Job: hold one end of the slow pinion shaft that tilts a welding positioner's table. Two per machine, 240 a year.

Datum is the shelf's top, under the shaft.

- Shaft axis 232 mm up, in a sealed ball bearing 50 × 90 × 20.
- A shoulder of the shaft, 55 mm across, bears on the bearing's inner ring; the pinion's hub ends 0.2 mm short of the ring. From that shoulder outward there are 34 mm to the next part. A 60 mm spacer turning with the shaft must reach the inner ring from outside.
- Two M12 screws at ±102 mm pass through slots in the shelf, which let the pedestal slide 4 mm each way to set the gear mesh.
- An M12 jack screw pushes on the foot's rear end, 16 mm up. Its bar stands 128 mm behind the axis.

Worst load at the bearing: 11 kN up and 9 kN backward, toward the jack screw. Both bearings must line up.

The bearing is high above a narrow foot, so the backward push decides the shape. An upright 144 mm wide and 25 mm thick sees 9 kN × 0.2 m = 1.8 kN m above the foot: 21 MPa of bending and 3 MPa of tension. S235 plate is ample, and a 12 mm fillet eases the corner.

The foot is 240 mm long. Its rear end is 8 mm from the jack bar, enough for the 4 mm slide. Tipping about that end loads the front screw with about 15 kN, well within an M12. The foot's 32 mm height gives the jack screw a solid face.

The outline is laser cut. Foot and bearing seat are then machined in one set-up, which keeps the axis height equal on both pedestals. The seat is 20 mm deep and opens toward the pinion. Outside it a 5 mm lip with an 80 mm opening stops the outer ring and clears the spacer by 10 mm all round.

The part in OpenSCAD (millimetres):

```openscad
// Pedestal. The origin lies on the shaft's axis, in the outer face; y points up, with the shelf's top at y = -232, and z points to the pinion.

$fn = 192;

MAIN_BACK = 230;
SHIM_T = 2;
PEDESTAL_H = MAIN_BACK + SHIM_T;
BEARING_D = 90;  // 6210
BEARING_W = 20;
BEARING_LIP = 80;
BEARING_SEAT = BEARING_D - 0.02;  // M7
PEDESTAL_T = 25;
PEDESTAL_R = 72;
PEDESTAL_L = 240;
PEDESTAL_FOOT = 32;
PEDESTAL_BOLTS = 204;
PEDESTAL_FILLET = 12;
TOOLING_D = 9;
PEDESTAL_TOOLING = [[-45, -90], [45, -90], [0, -170]];
CLEAR_12 = 13.5;
LEAD_IN = 1;
eps = 0.01;

module holes(d, points, z0, z1) {
    for (p = points)
        translate([p[0], p[1], z0 - eps])
            cylinder(d = d, h = z1 - z0 + 2 * eps);
}

// Revolves a list of [radius, z] about z.
module turned(profile) {
    rotate_extrude() polygon(profile);
}

module pedestal_outline() {
    circle(r = PEDESTAL_R);
    offset(r = -PEDESTAL_FILLET) offset(delta = PEDESTAL_FILLET) {
        translate([-PEDESTAL_R, -PEDESTAL_H])
            square([2 * PEDESTAL_R, PEDESTAL_H]);
        translate([-PEDESTAL_L / 2, -PEDESTAL_H])
            square([PEDESTAL_L, PEDESTAL_FOOT]);
    }
}

module pedestal() {
    seat = BEARING_SEAT / 2;
    floor_z = PEDESTAL_T - BEARING_W;

    difference() {
        linear_extrude(PEDESTAL_T) pedestal_outline();

        turned([
            [0, -eps],
            [BEARING_LIP / 2, -eps],
            [BEARING_LIP / 2, floor_z],
            [seat, floor_z],
            [seat, PEDESTAL_T - LEAD_IN],
            [seat + LEAD_IN + eps, PEDESTAL_T + eps],
            [0, PEDESTAL_T + eps]
        ]);

        for (x = [-PEDESTAL_BOLTS / 2, PEDESTAL_BOLTS / 2])
            translate([x, -PEDESTAL_H - eps, PEDESTAL_T / 2])
                rotate([-90, 0, 0])
                    cylinder(d = CLEAR_12, h = PEDESTAL_FOOT + 2 * eps);

        holes(TOOLING_D, PEDESTAL_TOOLING, 0, PEDESTAL_T);
    }
}

pedestal();
```
